Two of these drive a 7.3 kg robotic mower over wet grass and up 40% slopes. Heights are in mm from the wheel's inner plane, outward.

- Axle 103 mm above the ground; wheel and cover together 40 mm wide.
- A steel driver is pressed in from the inside: hexagon 17 mm across flats, with a ⌀25 flange that ends at 3.5. A ⌀24 washer clamps at 19.
- A snap-on cover closes the outside, with its face at 40. Its skirt is ⌀174 and 17 deep, and must stand on the wheel. Its bead is ⌀175.6, and the bead's holding edge lies at 26.1.
- Load: 24 N as a rule, 56 N at worst; torque up to 6 N m.
- 40,000 a year.

Grip on wet grass needs teeth, not a smooth tyre. I mould 24 lugs in each of two staggered rows, 11 mm tall on a ⌀184 drum. The mould parts between the rows, so both pull free without slides. ABS is tough enough for kerbs and cheap for so large a piece.

A 3 mm web joins drum and hub, with ten ribs on each side. The outer ribs stop at 23 mm, where the cover's skirt stands on them.

The hexagonal hole is 0.08 mm under size for the press fit. Over 15.5 mm of length, 6 N m gives about 8 MPa near the hexagon's corners, well within ABS.

Five catches inside the drum, at ⌀174.6, hold the cover's bead by 0.5 mm. The web is open beneath each one, so the mould's core can reach through and form its underside.

CAD program (FreeCAD, mm):

```python
"""Wheel."""

import math
import FreeCAD as App
import Part
from FreeCAD import Vector

SHUT_OFF = 3.5
COVE = 1.5
WHEEL_R = 103
WHEEL_WIDTH = 40
DRUM_R, DRUM_BORE_R, WHEEL_WEB, WHEEL_PARTING = 92, 88, (14, 17), 16
LUGS = 24
LUG_ROOT = 5.2
LUG_TIP = 2.4
BAND_R = 96
CAP_R = 87.3
CAP_SKIRT = 17
SPOKES = 5
CAP_BEAD_DEPTH = 14.5
CATCH_WIDTH = 12
WHEEL_HUB_D = 25
WHEEL_HUB = (1, 19)
WHEEL_RIBS = 10
WHEEL_RIB_TIP = 4
WHEEL_RING_R = 46
DRIVER_HEX = 17
DRIVER_FLANGE = (25, 2.5)

AXIS = Vector(0, 0, 1)


def cone(height, angle):
    """How much a drafted face leans over that height."""
    return height * math.tan(math.radians(angle))


def polygon(points):
    """A closed wire through the points."""
    points = [Vector(*p) for p in points]
    return Part.makePolygon(points + points[:1])


def peg(root, tip, d, angle=1.0):
    """An upright boss on the axis from height root to height tip, d across at its tip."""
    length = abs(tip - root)
    return Part.makeCone(d / 2 + cone(length, angle), d / 2, length, Vector(0, 0, root), Vector(0, 0, math.copysign(1, tip - root)))


def turned(profile, arc=360):
    """An outline of radii and heights, turned about z."""
    return Part.Face(polygon([(r, 0, z) for r, z in profile])).revolve(Vector(0, 0, 0), AXIS, arc)


def oblong(x0, x1, y0, y1, z):
    return polygon([(x0, y0, z), (x1, y0, z), (x1, y1, z), (x0, y1, z)])


def rib(start, end, root, tip, thickness, angle=0.6):
    """An upright rib along x between two radii, that thick at its tip."""
    levels = [(root, cone(abs(tip - root), angle)), (tip, 0)]
    return Part.makeLoft([oblong(start - out, end + out, -thickness / 2 - out, thickness / 2 + out, z) for z, out in levels], True, True)


def around(shape, count, start=0):
    return [shape.rotated(Vector(0, 0, 0), AXIS, start + k * 360 / count) for k in range(count)]


def middle(edge):
    return edge.valueAt((edge.FirstParameter + edge.LastParameter) / 2)


def off_axis(edge):
    """How far the middle of an edge lies from the z axis."""
    return math.hypot(middle(edge).x, middle(edge).y)


def catch_windows():
    """Under each catch of a wheel the web is open, for the steel that forms the catch. Its three free sides are tapered."""
    top = WHEEL_WIDTH - CAP_BEAD_DEPTH + 0.7
    level = lambda z, lean, draft: oblong(DRUM_BORE_R - 4 - lean, DRUM_BORE_R + 0.25 + draft, -CATCH_WIDTH / 2 - lean, CATCH_WIDTH / 2 + lean, z)
    return around(Part.makeLoft([level(-1, cone(top + 1, SHUT_OFF), 0.3), level(top, 0, 0)], True, True), SPOKES, 180 / WHEEL_RIBS)


low, high = WHEEL_WEB
top, catch = WHEEL_WIDTH - 1.2, WHEEL_WIDTH - CAP_BEAD_DEPTH + 0.7
wheel = turned([(DRUM_BORE_R + 0.25, 0), (DRUM_R - 0.3, 0), (DRUM_R, low), (BAND_R, low), (BAND_R, high), (DRUM_R, high), (DRUM_R - 0.4, top),
                (DRUM_BORE_R + 0.4, top), (DRUM_BORE_R, high), (0, high), (0, low), (DRUM_BORE_R, low)])
parts = [peg(low, WHEEL_HUB[0] + DRIVER_FLANGE[1], WHEEL_HUB_D), peg(high, WHEEL_HUB[1], WHEEL_HUB_D)]
parts.append(turned([(WHEEL_RING_R - 1.3, low), (WHEEL_RING_R - 1.1, 3), (WHEEL_RING_R + 1.1, 3), (WHEEL_RING_R + 1.3, low)]))
parts += around(rib(WHEEL_HUB_D / 2 - 1, DRUM_BORE_R + 1, low, WHEEL_RIB_TIP, 2.2), WHEEL_RIBS)
parts += around(rib(WHEEL_HUB_D / 2 + 5, DRUM_BORE_R + 1, high, WHEEL_WIDTH - CAP_SKIRT, 2.2), WHEEL_RIBS)  # the cover stands on these
wheel = wheel.multiFuse(parts).removeSplitter()

# the inside corners: all edges up to the top of the web, and above it only those where the ribs meet the drum
coves = [edge for edge in wheel.Edges
         if off_axis(edge) < DRUM_R - 1 and WHEEL_RIB_TIP + 0.1 < middle(edge).z < WHEEL_WIDTH - CAP_SKIRT - 0.1
         and (middle(edge).z < high + 0.1 or off_axis(edge) > DRUM_BORE_R - 1)]
wheel = wheel.makeFillet(COVE, coves)

parts = []
for end, phase in ((top - 0.4, 0), (0.4, 180 / LUGS)):  # two staggered rows of lugs
    rows = [(WHEEL_PARTING, WHEEL_R, 0), (end + math.copysign(3, WHEEL_PARTING - end), WHEEL_R - 0.3, 0.25), (end, WHEEL_R - 2.5, 0.3)]
    lug = Part.makeLoft([polygon([(DRUM_R - 1.2, lean - LUG_ROOT / 2, z), (r, lean - LUG_TIP / 2, z), (r, LUG_TIP / 2 - lean, z), (DRUM_R - 1.2, LUG_ROOT / 2 - lean, z)])
                         for z, r, lean in rows], True, True)
    parts += around(lug, LUGS, phase)
barb = turned([(CAP_R, catch), (DRUM_BORE_R + 1, catch), (DRUM_BORE_R + 1, catch + 6), (DRUM_BORE_R + 0.4, catch + 6), (CAP_R, catch + 1)], 6)
parts += around(barb, SPOKES, 180 / WHEEL_RIBS - 3)
wheel = wheel.multiFuse(parts)

corner_r = (DRIVER_HEX / 2 - 0.04) / math.cos(math.pi / 6)
hexagon = polygon([(corner_r * math.cos(k * math.pi / 3), corner_r * math.sin(k * math.pi / 3), 0) for k in range(6)])
driver = Part.Face(hexagon).extrude(Vector(0, 0, WHEEL_HUB[1]))
wheel = wheel.cut(catch_windows() + [driver]).removeSplitter()

result = wheel
Part.show(result)
```
